The protective cap of a car-charging plug hangs on a cord, and the cord needs an anchor on the charging cable. That anchor is this part.

Take the cable's axis as datum. The cable is 16.5 mm across, and the part is threaded onto it before the plug is fitted. It should slide and turn freely, so that the cord never twists. The cord is EPDM, 3 mm across, runs parallel to the cable and is vulcanised into the part. When the part slides up against the handle, whose end is 43.5 mm across, the cord must pass beside that end without rubbing.

Its load is the cap's weight and a tug by hand, say 30 N. It lives outdoors, in sun and frost down to -30 °C. Quantity: 30,000 a year, as cheap as possible.

Nothing here needs thickness or relief, so a flat piece will do. It is cut from 2.5 mm EPDM sheet on a steel-rule die, which costs far less than a mould. EPDM stands the weather and bonds to the cord.

The bore is 19.5 mm, so the ring has 1.5 mm of play all round the cable. The ring is 34 mm across, with just over 7 mm of rubber each side.

A tapered tail carries the cord's 3 mm eye, 26 mm from the axis. The handle's end reaches 21.75 mm, so the cord passes it with almost 3 mm to spare, and still with more than 1 mm when the ring hangs to one side.

Round the eye at least 3.3 mm of rubber remains. A 30 N tug along the cord shears its bond in the eye by 30 / (3.14 x 3 x 2.5), or about 1.3 MPa. Webs over 3 mm also cut cleanly. The eye is the tail's only hole. A second one at 17 mm would have no use, and a cord put there by mistake would run into the handle's end, which reaches 21.75 mm, over 3 mm beyond the cord's far side.

CAD program (CadQuery, mm):

```python
"""Tether ring."""

import cadquery as cq

CABLE_D = 16.5
TETHER_D = 3
RING_D = 34
RING_T = 2.5
RING_TAIL = 31
RING_EYE = 26

ring = (
    cq.Workplane("XY")
    .circle(RING_D / 2)
    .extrude(RING_T / 2, both=True)
    .polyline([(-12, -12), (-3, -RING_TAIL), (3, -RING_TAIL), (12, -12)])
    .close()
    .extrude(RING_T / 2, both=True)
    .pushPoints([(0, 0)])
    .circle(CABLE_D / 2 + 1.5)
    .cutThruAll()
    .pushPoints([(0, -RING_EYE)])
    .circle(TETHER_D / 2)
    .cutThruAll()
)

result = ring
```
